- Carries the two road-wheel axles of one track unit on a small tracked sprayer, below and outside the frame's lower rail.
- Datum: x back from the drive sprocket's axis, z up from the ground.
- Rail: 20 mm square, centre at z = 52, running along x. Its outer face has a 6 mm slot for M5 slot nuts.
- Axles: z = 28, at x = 70 and x = 237. Each has a flat foot 15 mm across with an M5 thread, facing inward. The rear one must shift 5 mm either way to tension the belt.
- The belt's inner edge runs 16 mm outside the rail's face, its middle 33 mm; each axle's foot and shoulder take 12 of the 16 mm.
- Worst load on one wheel: 128 N upward at the belt's middle, with 77 N outward at the ground.
- Wet grass, mud and spray.
- 40 a year.

The plate has to hang two overhung axles from a rail and leave one adjustable. A flat laser-cut piece of 5052 does it without a bend, and 4 mm fills what the axles leave of the 16 mm.

The upper band covers the rail's face, with three M5 holes at x = 70, 154 and 237. Two of them stand straight above the axles, where the load comes up. Below the rail only two legs remain, each 42 mm wide; the opening between them has 10 mm corners.

The worst wheel load bends a leg at the rail's lower edge with 128 x 31 + 77 x 42 = 7.2 N·m. Its section is 42 x 4²/6 = 112 mm³, so the stress is 64 MPa, a third of the yield strength.

The front axle gets a round 5.5 mm hole. The rear one gets a slot of the same width with 10 mm between its end centres. The legs end 19 mm above the ground. Tumbling finishes the edges.

The part in FreeCAD (millimetres):

```python
"""Track plate. Hangs on the lower rail and carries both axles; the slot tensions the belt. X counts back from the sprocket's axis, Y is the height above the ground (the brief's z), and Z runs through the thickness."""

import FreeCAD as App
import Part
from FreeCAD import Vector

BAR = 20
HALF = BAR / 2
CLEAR = {2.5: 2.9, 3: 3.4, 4: 4.5, 5: 5.5}
LOW_Z = 52
WHEEL_BACK = (70, 237)
BELT_T = 4.5
TREAD = 1.5
WHEEL_D = 44
WHEEL_Z = WHEEL_D / 2 + BELT_T + TREAD
TRACK_PLATE_T, TRACK_PLATE_X, TRACK_PLATE_Z, TRACK_PLATE_SCREWS, TENSION = 4, (52, 268), (19, LOW_Z + HALF), (70, 154, 237), 10
TRACK_PLATE_LEG = 42


def rounded_box(x, y, length, width, radius):
    box = Part.makeBox(length, width, TRACK_PLATE_T, Vector(x, y, 0))
    uprights = [e for e in box.Edges if e.BoundBox.ZLength > TRACK_PLATE_T / 2]
    return box.makeFillet(radius, uprights)


def slot(x, y, separation, height):
    h, r = separation / 2, height / 2
    a, b = Vector(x - h, y - r, 0), Vector(x + h, y - r, 0)
    c, d = Vector(x + h, y + r, 0), Vector(x - h, y + r, 0)
    wire = Part.Wire([
        Part.LineSegment(a, b).toShape(),
        Part.Arc(b, Vector(x + h + r, y, 0), c).toShape(),
        Part.LineSegment(c, d).toShape(),
        Part.Arc(d, Vector(x - h - r, y, 0), a).toShape(),
    ])
    return Part.Face(wire).extrude(Vector(0, 0, TRACK_PLATE_T))


(front, rear), (low, top) = TRACK_PLATE_X, TRACK_PLATE_Z
plate = rounded_box(front, low, rear - front, top - low, 3)

rise = LOW_Z - HALF - low
plate = plate.cut(rounded_box(front + TRACK_PLATE_LEG, low - rise, rear - front - 2 * TRACK_PLATE_LEG, 2 * rise, 10))

for x, y in [(x, LOW_Z) for x in TRACK_PLATE_SCREWS] + [(WHEEL_BACK[0], WHEEL_Z)]:
    plate = plate.cut(Part.makeCylinder(CLEAR[5] / 2, TRACK_PLATE_T, Vector(x, y, 0)))

plate = plate.cut(slot(WHEEL_BACK[1], WHEEL_Z, TENSION, CLEAR[5]))

result = plate
Part.show(result)
```
